A 55 kg walking robot is hung from a gantry for tests, by two eye bolts beside its neck. Each needs a firm seat that leads the pull past the plastic collar into the frame.

- Below: an aluminium deck 6 thick, with a 9 mm hole for an M8 × 16 screw from underneath.
- Above: an eye bolt DIN 580 M8, with a shoulder of Ø20 and a thread 13 long.
- The collar's top face is 45 above the deck and must never bear the eye bolt.
- Room round the axis: Ø22.6, the collar's hole.
- Pull: up, leaning outward by up to 20° so that the sling passes the head. One post may catch the whole robot with a jerk of three times its weight, 1,620 N.
- The eye bolts go in and out often.
- 80 a year.

Eye bolts that come and go would wear a thread in aluminium, so this is quenched and tempered 42CrMo4, turned from bar.

It is a plain cylinder, Ø22 and 45.5 high. The diameter gives the eye bolt's Ø20 shoulder a full flat seat. The height puts that seat 0.5 above the collar, so tightening the bolt never presses on plastic.

Both ends have the same M8 hole, 17 deep. The eye bolt's 13 mm thread can't bottom in it, and the deck's screw engages by 10. Between the two holes 11.5 of solid steel remain. With equal ends the post can't be fitted upside down.

Leaning 20°, the jerk pushes sideways with 550 N, about 64 above the deck: 35 N m. Over the foot's edge, 10.6 from the axis, that pulls the deck's screw with 3.3 kN, and the lift adds 1.5. On 36.6 mm² that is 130 MPa, well under what an M8 screw is tightened to. Chamfers of 0.4 at both ends keep the seats free of burrs.

The model, in CadQuery:

```python
"""Hoist post. Tapped at one end for the deck's screw, and at the other for the eye bolt"""

import cadquery as cq

LEAD_IN = 0.4  # chamfer on seats, spigots and bores

NECK_OUT = 530
REDUCER = 18
DECK = NECK_OUT - REDUCER
HOIST_D = 22
HOIST_TOP = 557 + 0.5
HOIST_THREAD = 8
HOIST_TAPS = 17

high = HOIST_TOP - DECK
post = (
    cq.Workplane("XY")
    .circle(HOIST_D / 2)
    .extrude(high)
    .faces("<Z or >Z")
    .edges()
    .chamfer(LEAD_IN)
    .faces("<Z")
    .workplane()
    .hole(HOIST_THREAD, HOIST_TAPS)
    .faces(">Z")
    .workplane()
    .hole(HOIST_THREAD, HOIST_TAPS)
)

result = post
```
